A pair of these carries the front roller of a rubber track, one on each side of the beam.

- Datum: the lower front corner of the stainless steel track beam. The beam is 40 mm high and its end is cut back at 45 degrees from there.
- Roller axle: 12 mm, 42 above the datum. To tension the belt it must move between 31 and 51 ahead.
- A tensioning boss, 14 mm across, is welded to the part's outside at the axle's height, from 17 behind to 1 ahead. It pushes back with up to 2.5 kN.
- When the trolley rests on its tip, the axle lifts with 1 kN a plate.
- The belt's back runs 60 mm from the axle. Nothing may stand out past it, or stair edges will catch.
- Wet, gritty stairs.
- Needed: 2,400 a year.

The plate reaches forward from the beam, guides the axle and takes the tensioner's push. It is laser-cut from 4 mm stainless steel 304 and welded to the beam's side.

A slot 12.3 mm wide with 20 mm between its end centres gives the axle its travel. Its edges take the lift; the belt's pull goes through the boss into the plate behind it.

The plate leaves the beam along the beam's slanted end, on a line 62 mm long. With the axle fully forward, lift and belt pull bend it there in its own plane: 1 kN × 63 mm + 2.5 kN × 30 mm = 138 N m over a section modulus of 4 × 62² / 6 = 2,560 mm³ gives 54 MPa. The boss also pushes 9 mm outside the middle of the plate's thickness. If all of that bends the plate across the same line, 2.5 kN × 9 mm over 62 × 4² / 6 = 165 mm³ adds 136 MPa. Together that is about 190 MPa, where 304 yields at 210 MPa: the plate holds, but with little to spare, so it must not be made thinner.

The nose is round, with a radius of 43 mm. Its farthest point is 58 mm from the axle at the rear end of the slot, so it stays inside the belt's 60 mm even with the belt slack. The plate is flat and symmetrical through its thickness, so one cut shape fits both sides of both tracks.

The model, in CadQuery:

```python
"""Tip plate, drawn in its side view: X runs forward, Y up and Z through the thickness.
The datum, the beam's lower front corner, is at X 617, Y 28."""

import math
import cadquery as cq

PLATE = 4  # gussets and tip plates
TIP_X, TIP_Z, TIP_NOSE = 583, (18, 99), (654, 56, 43)
SLOT_X = (648, 668)
BELT_BACK, BELT_LAND, TOOTH_R = 4, 1.5, 5  # outside and inside the cords
LUG_H = 10
IDLER_R = 49.5
RUN_Z = LUG_H + BELT_BACK + BELT_LAND + TOOTH_R  # tooth tips of the lower run
AXLE_D = 12

x, z, r = TIP_NOSE
nose_start = x - math.sqrt(r**2 - (z - TIP_Z[0]) ** 2)  # where the nose meets the lower edge

result = (
    cq.Workplane("XY")
    .moveTo(TIP_X, TIP_Z[0])
    .lineTo(nose_start, TIP_Z[0])
    .threePointArc((x + r, z), (x, TIP_Z[1]))
    .lineTo(TIP_X, TIP_Z[1])
    .close()
    .moveTo(sum(SLOT_X) / 2, RUN_Z + IDLER_R)
    .slot2D(SLOT_X[1] - SLOT_X[0] + AXLE_D + 0.3, AXLE_D + 0.3)
    .extrude(PLATE)
)
```
